The link between shoulder and elbow of a desktop robot arm holds both joints' servos, 183.5 mm apart. From the shoulder axis, x runs to the elbow and y along the axes. The shoulder servo's back flange lies at y 13, with M2.5 threads at x −4.2, z ±15 and x 36, z ±8.5, and two plugs enter through its back at x 21.3, z ±15.3; a 4 mm shoulder screw stands in its back at the axis and carries the joint's bearing. The elbow servo's back flange is at y −13, with threads at x 187.7, z ±15 and x 147.5, z ±8.5; a 15 mm boss of the forearm turns at its axis. Both cases are 35.6 mm wide, reach 39.1 mm toward each other, and have caps standing 4.75 mm proud of the flange. The elbow servo goes in from +y with its horn on. Neighbours sweep past at y ±21, and the bracket's foot is 21 mm below the shoulder axis. Four leads run along the +y face in cable ties 2.5 mm wide: one lead each at x 44, z ±11, and two together at x 44, z 0 and at x 84, z −2. The shoulder holds 1.4 N m, stalls at 2.77 and may reach 60 °C. Twenty a year.

The two servos are held on opposite sides, so the link starts as one plate at +y and ramps across to −y between x 52 and 140. Its +y side is left open from x 96, so that the elbow servo can enter with its horn; two M3 inserts there take a separate cover.

- PETG, because of the 60 °C. It is printed on edge, so the layers run from joint to joint and bending doesn't pull them apart.
- The plates are 6.5 mm thick. A 5 mm pocket takes the servo's cap and leaves 1.5 mm, and the outside stays 1.5 mm from the neighbours.
- They are 40 mm wide over the servos. The shoulder end's rounded corners sweep 20.2 mm, inside the 21 mm to the foot.
- The waist is 21 mm. Just before it, near x 66, the section is 21.8 mm wide and 7.8 mm thick: 2770 / (7.8 × 21.8² / 6) = 4.5 MPa at stall. Beyond x 99 the ramp is hollow, to save weight.
- Two windows let the plugs in.

The model, in build123d:

```python
"""Upper arm."""

from build123d import *

DECK_Z = 46
SERVO_NOSE = 11.5
SERVO_TAIL = 39.1
SERVO_FLANGE = 13
SERVO_FACE = 17.75
SERVO_CAP_W = 24
SERVO_CAP_END = 32.5
SERVO_ROWS, SERVO_ACROSS = (-4.2, 12.8, 29.8), 30
SERVO_END_ROW, SERVO_END_ACROSS = 36, 17
ROW_HOLES = [[(x, s * SERVO_ACROSS / 2) for s in (-1, 1)] for x in SERVO_ROWS]
END_HOLES = [(SERVO_END_ROW, s * SERVO_END_ACROSS / 2) for s in (-1, 1)]
SCREWED, SPARE = ROW_HOLES[0] + END_HOLES, ROW_HOLES[1] + ROW_HOLES[2]
SERVO_PLAY = 0.25
SERVO_POCKET = SERVO_FACE + SERVO_PLAY  # the floor of the caps' pockets, and the seat of the flange screws
HORN_FACE = 21
PLUG_W = 12.4
PLUG_T = 3.9
PORT_X = 21.3
PORT_Y = 15.3
WIRE_D = 1.3
TIE_W = 2.5
TIE_T = 1
TIE_BAR_T = 1.6
PLAY = 0.3
M25_HOLE = 2.8
M25_HEAD = 5.2
M3_HOLE = 3.4
INSERT_D = 4
INSERT_HOLE = 5.2
IDLER = (3, 10, 4)
IDLER_BOSS = 15
UPPER_L = 183.5
PLATE_HALF, PLATE_T, PLATE_END, PLATE_R = 20, 6.5, 16, 12
PLATE_OUT = SERVO_FLANGE + PLATE_T
STRAP_T = 5.5
STRAP_OUT = HORN_FACE + STRAP_T
LINK_WALL = 2.4
UPPER_HEEL, UPPER_WAIST, UPPER_NARROWS, UPPER_WIDENS, UPPER_RAMP = 14, 10.5, (36, 72), (104, 156), (52, 140)
UPPER_COVER_X, UPPER_SCREWS = 96, (108, 127)
DECK_TIES, DECK_TIE_Y, CHEEK_TIES, CHEEK_TIE_Z = (-55, -64), 56, (5.5, -4.5), -15
SHOULDER_TIE, WAIST_TIE, PLATE_TIES = (44, 11), (84, -2), ((117.5, 5), (147, 0))
STRAP_TIE_X, FORE_TIE_X, ROLL_TIE_X, PALM_TIE, PALM_TIE_PAD = 20, 62, 48, (76, 3), 1.5
PALM_HALF = 28.5
UP = (Align.CENTER, Align.CENTER, Align.MIN)


def frame(origin, x_dir, z_dir):
    return Plane(origin, x_dir=x_dir, z_dir=z_dir).location


FLIP = Rot(180, 0, 0)
TO_FAR, TO_NEAR = Rot(-90, 0, 0), Rot(90, 0, 0)
SHOULDER_SEAT = TO_NEAR
ELBOW_SEAT = frame((UPPER_L, 0, 0), (-1, 0, 0), (0, 1, 0))
TIE_SEATS = [
    *[("Shell left", leads, frame((x, DECK_TIE_Y, DECK_Z), (0, -1, 0), (0, 0, 1))) for leads, x in enumerate(DECK_TIES, 1)],
    *[("Shoulder bracket", leads, frame((x, STRAP_OUT, CHEEK_TIE_Z), (0, 0, 1), (0, 1, 0))) for leads, x in enumerate(CHEEK_TIES, 1)],
    *[("Upper arm", leads, Pos(SHOULDER_TIE[0], PLATE_OUT, side * SHOULDER_TIE[1]) * TO_FAR) for leads, side in ((1, -1), (1, 1), (2, 0))],
    ("Upper arm", 2, Pos(WAIST_TIE[0], PLATE_OUT, WAIST_TIE[1]) * TO_FAR),
    *[("Upper arm plate", leads, Pos(x, PLATE_OUT, z) * TO_FAR) for leads, (x, z) in enumerate(PLATE_TIES, 1)],
    ("Forearm side", 2, Pos(STRAP_TIE_X, STRAP_OUT, 0) * TO_FAR),
    ("Forearm side", 1, Pos(FORE_TIE_X, PLATE_OUT, 0) * TO_FAR),
    *[("Wrist strap", 1, Pos(x, STRAP_OUT, 0) * TO_FAR) for x in (STRAP_TIE_X, ROLL_TIE_X)],
    ("Gripper housing", 1, Pos(PALM_TIE[0], PALM_HALF + PALM_TIE_PAD, PALM_TIE[1]) * TO_FAR),
]


def turned(*outline):
    """A solid of revolution about z from (radius, z) corners."""
    with BuildPart() as body:
        with BuildSketch(Plane.XZ):
            Polygon(*outline, align=None)
        revolve(axis=Axis.Z)
    return body.part


def counterbore(hole, head, start, seat, top):
    """A screw's room along z: its clearance hole from start, its head's from seat to top."""
    return turned((0, start), (hole / 2, start), (hole / 2, seat), (head / 2, seat), (head / 2, top), (0, top))


def insert_hole():
    """For a heat-set insert, from z = 0 downward."""
    return turned((0, 0), (INSERT_D / 2 + 0.3, 0), (INSERT_D / 2, -0.3), (INSERT_D / 2, -INSERT_HOLE), (0, -INSERT_HOLE))


def cap_outline():
    """The room for a servo's cap, on its flange."""
    with BuildSketch(Plane.XY.offset(SERVO_FLANGE)) as outline:
        with Locations(((SERVO_CAP_END - SERVO_NOSE) / 2, 0)):
            RectangleRounded(SERVO_CAP_END + SERVO_NOSE + 2 * SERVO_PLAY, SERVO_CAP_W + 2 * SERVO_PLAY, 3)
    return outline.sketch


def servo_seat(bore, screwed, spare=(), top=PLATE_OUT):
    """What a plate on a servo's flange loses: a pocket for the cap, a bore at the axis, and the screws' holes."""
    with BuildPart() as seat:
        extrude(cap_outline(), amount=SERVO_POCKET - SERVO_FLANGE)
        with Locations((0, 0, SERVO_FLANGE)):
            Cylinder(bore / 2, top - SERVO_FLANGE, align=UP)
        for place in screwed:
            with Locations(place):
                add(counterbore(M25_HOLE, M25_HEAD, SERVO_FLANGE, SERVO_POCKET, top))
        for x, y in spare:
            with Locations((x, y, SERVO_FLANGE)):
                Cylinder(M3_HOLE / 2, top - SERVO_FLANGE, align=UP)
    return seat.part


def tie_bar(leads):
    """The width of the bar under a tie: leads lie side by side, their wires two by two."""
    return 2 * WIRE_D * leads + 0.2


def tie_ways(piece):
    """U-shaped tunnels under the piece's face, for its cable ties."""
    gap = TIE_T + 2 * PLAY
    with BuildPart() as tunnels:
        for leads, seat in [entry[1:] for entry in TIE_SEATS if entry[0] == piece]:
            with BuildSketch(Plane(seat * Plane.YZ.location)) as section:
                Rectangle(tie_bar(leads) + 2 * gap, TIE_BAR_T + gap, align=(Align.CENTER, Align.MAX))
                fillet(section.vertices().group_by(Axis.Y)[0], gap)
                Rectangle(tie_bar(leads), TIE_BAR_T, align=(Align.CENTER, Align.MAX), mode=Mode.SUBTRACT)
            extrude(amount=TIE_W / 2 + PLAY, both=True)
    return tunnels.part


def blend(start, end):
    """An S curve that leaves and arrives along x."""
    middle = (start[0] + end[0]) / 2
    return Bezier(start, (middle, start[1]), (middle, end[1]), end)


def upper_outline(inset=0.0):
    wide, narrow, end = PLATE_HALF - inset, UPPER_WAIST - inset, UPPER_L + PLATE_END
    with BuildSketch(Plane.XZ) as outline:
        with BuildLine():
            Polyline((-UPPER_HEEL, 0), (-UPPER_HEEL, wide), (UPPER_NARROWS[0], wide))
            blend((UPPER_NARROWS[0], wide), (UPPER_NARROWS[1], narrow))
            Line((UPPER_NARROWS[1], narrow), (UPPER_WIDENS[0], narrow))
            blend((UPPER_WIDENS[0], narrow), (UPPER_WIDENS[1], wide))
            Polyline((UPPER_WIDENS[1], wide), (end, wide), (end, 0))
            mirror(about=Plane.XZ)
        make_face()
        fillet([v for v in outline.vertices() if abs(v.Y) > 1 and not 0 < v.X < UPPER_L], PLATE_R)
    return outline.sketch


def upper_room():
    """The hollow behind the ramp."""
    end, skin = UPPER_L - SERVO_TAIL - PLAY, 3
    with BuildPart() as room:
        with BuildSketch():
            with BuildLine():
                blend((UPPER_RAMP[0], SERVO_FLANGE + skin), (UPPER_RAMP[1], skin - PLATE_OUT))
                Polyline((UPPER_RAMP[1], skin - PLATE_OUT), (end, skin - PLATE_OUT), (end, SERVO_FLANGE + skin), (UPPER_RAMP[0], SERVO_FLANGE + skin))
            make_face()
            with Locations((UPPER_COVER_X + skin, 0)):
                Rectangle(UPPER_L, 2 * PLATE_OUT, align=(Align.MIN, Align.CENTER), mode=Mode.INTERSECT)
        extrude(amount=PLATE_HALF, both=True)
        extrude(upper_outline(LINK_WALL), amount=STRAP_OUT, both=True, mode=Mode.INTERSECT)
        with Locations(*[Pos(x, 0, 0) * TO_FAR for x in UPPER_SCREWS]):
            Cylinder(INSERT_D, 2 * STRAP_OUT, mode=Mode.SUBTRACT)
    return room.part


fork, end = UPPER_L - SERVO_TAIL - PLAY, UPPER_L + PLATE_END
with BuildPart() as arm:
    with BuildSketch():
        with BuildLine():
            blend((UPPER_RAMP[0], SERVO_FLANGE), (UPPER_RAMP[1], -PLATE_OUT))
            Polyline((UPPER_RAMP[1], -PLATE_OUT), (end, -PLATE_OUT), (end, -SERVO_FLANGE), (fork, -SERVO_FLANGE), (fork, SERVO_FLANGE), (UPPER_COVER_X, SERVO_FLANGE),
                     (UPPER_COVER_X, PLATE_OUT), (-UPPER_HEEL, PLATE_OUT), (-UPPER_HEEL, SERVO_FLANGE), (UPPER_RAMP[0], SERVO_FLANGE))
        make_face()
    extrude(amount=PLATE_HALF, both=True)
    extrude(upper_outline(), amount=STRAP_OUT, both=True, mode=Mode.INTERSECT)
    add(upper_room(), mode=Mode.SUBTRACT)
    with Locations(SHOULDER_SEAT * FLIP):
        add(servo_seat(IDLER[1], SCREWED), mode=Mode.SUBTRACT)
        with Locations(*[(PORT_X, s * (PORT_Y - 0.7), SERVO_FLANGE) for s in (-1, 1)]):  # windows for the plugs
            Box(PLUG_W + 2 * PLAY, PLUG_T + 2, PLATE_T, align=UP, mode=Mode.SUBTRACT)
    with Locations(ELBOW_SEAT * FLIP):
        add(servo_seat(IDLER_BOSS + 1.5, SCREWED, SPARE), mode=Mode.SUBTRACT)
    with Locations(*[Pos(x, SERVO_FLANGE, 0) * TO_FAR for x in UPPER_SCREWS]):
        add(insert_hole(), mode=Mode.SUBTRACT)
    add(tie_ways("Upper arm"), mode=Mode.SUBTRACT)

result = arm.part
```
